Behind the coils of a servo motor, this ring holds four copper bus bars apart and serves as the trough in which they are potted; 5,000 a year. It rests on the winding's end insulator (the datum), on four posts of 1.6 mm, 2 mm high, at radius 77.2 mm and 45°. The brake begins 19 mm above and its screw heads 14 mm above, the housing is 165.6 mm in the bore, and an 86 mm hub turns inside. The bars are 1.5 mm thick and 4 mm high, at radii 61.5, 65.5, 69.5 and 73.5 mm, with forks that stand 9.5 mm above the bars' undersides. Twelve pairs of 1.5 mm wires come up at radius 56 mm, every 30°. Three leads of 3.9 mm leave outward at 83, 90 and 97°, their centres 7 mm above the bars' undersides. Brake dust must not reach live copper.

Dust on bare copper would track between phases, so the trough must be deep enough to drown the forks in resin. The floor is 2 mm, which puts the fork tips at 11.5 mm; the walls rise to 13 mm, still 1 mm short of the brake's screw heads.

Each bar stands in a 1.7 mm groove between ribs that end 1 mm above it. The ribs between bars are 2.3 mm thick at the root, and keep the phases apart before any resin is poured.

The ring is 161 mm outside and 103 mm inside, clear of housing and hub. Twelve 3.6 mm holes pass the wire pairs, which are 3 mm across. Three notches in the outer wall let the leads out, with floors at 7 mm so that each lead lies in its notch. The four 2 mm post holes take up small errors.

By itself, the trough would not hold its resin. The notches are open above the leads, whose tops lie at 10.95 mm, so at least 0.55 mm of the fork tips would stay bare; and each wire hole leaves 6.6 mm² open round its pair, down to the winding. Before the pour, the holes are therefore stopped round wires and posts, and the notches round and over the leads up to 13 mm, with an epoxy paste that does not sag. Resin filled to 12.8 mm then covers the tips by 1.3 mm.

Concentric ribs, walls and holes all draw one way, so a simple mould serves. PBT-GF30 insulates and stands the heat; the grade is V0, as the plain one is not flame-retardant.

The model, in CadQuery:

```python
"""Bus carrier, PBT-GF30 V0."""

from math import cos, radians, sin
import cadquery as cq

POST_R = 77.2
POST_HOLE = 2
BUS_GROOVE, BUS_RIB, BUS_RIB_H, BUS_FLOOR = 1.7, 1.4, 5, 2
BUS_CARRIER_D = 161
BUS_CARRIER_BORE = 103
BUS_WALL = 1.8
BUS_WALL_H = 13
FORK_SLOT = 3.2
FORK_FLOOR = 5.4
COIL_LEAD_AT = 56
COIL_LEAD_HOLE = 3.6
PHASE_LEAD_D = 3.9
BUS_BARS = {"star": (61.5, (30, 90, 150, 210, 270, 330)), "U": (65.5, (0, 180)), "V": (69.5, (60, 240)), "W": (73.5, (-60, 120))}  # radius, coils served
PHASE_FORKS = {"U": 97, "V": 83, "W": 90}


def polar(radius, angle):
    return radius * cos(radians(angle)), radius * sin(radians(angle))


def around(radius, count, first=0):
    return [polar(radius, first + k * 360 / count) for k in range(count)]


def dots(points, diameter, height):
    return cq.Workplane("XY").pushPoints(points).circle(diameter / 2).extrude(height)


POSTS = around(POST_R, 4, 45)
COIL_LEADS = [(radius, angle) for radius, served in BUS_BARS.values() for angle in served]
PHASE_LEAD_H = BUS_FLOOR + FORK_FLOOR + FORK_SLOT / 2

radii, top = [radius for radius, _ in BUS_BARS.values()], BUS_FLOOR + BUS_RIB_H
inner, outer = BUS_CARRIER_BORE / 2, BUS_CARRIER_D / 2
edges = [radii[0] - BUS_GROOVE / 2 - BUS_RIB, *(radius + side * BUS_GROOVE / 2 for radius in radii for side in (-1, 1)), radii[-1] + BUS_GROOVE / 2 + BUS_RIB]

part = cq.Workplane("XY").circle(outer).circle(inner).extrude(BUS_FLOOR)

# Ribs that stand above the bars, and the trough's two walls
for spans, z in ((zip(edges[::2], edges[1::2]), top), (((inner, inner + BUS_WALL), (outer - BUS_WALL, outer)), BUS_WALL_H)):
    for a, b in spans:
        part = part.union(
            cq.Workplane("XZ")
            .polyline([(a, BUS_FLOOR), (b, BUS_FLOOR), (b - 0.15, z), (a + 0.15, z)])
            .close()
            .revolve(360, (0, 0, 0), (0, 1, 0))
        )

# Notches for the phase leads, holes for the coils' ends and the posts; all are stopped with epoxy paste before the pour
half, floor = PHASE_LEAD_D / 2 + 0.1, PHASE_LEAD_H - PHASE_LEAD_D / 2
notch = (
    cq.Workplane("YZ", origin=(outer - BUS_WALL - 1, 0, 0))
    .polyline([(-half, floor), (half, floor), (half + 0.2, BUS_WALL_H), (-half - 0.2, BUS_WALL_H)])
    .close()
    .extrude(BUS_WALL + 2)
    .edges("|X and <Z")
    .fillet(1.5)
)
for angle in PHASE_FORKS.values():
    part = part.cut(notch.rotate((0, 0, 0), (0, 0, 1), angle))
part = part.cut(dots([polar(COIL_LEAD_AT, angle) for _, angle in COIL_LEADS], COIL_LEAD_HOLE, BUS_FLOOR))
part = part.cut(dots(POSTS, POST_HOLE, BUS_FLOOR))

result = part
```
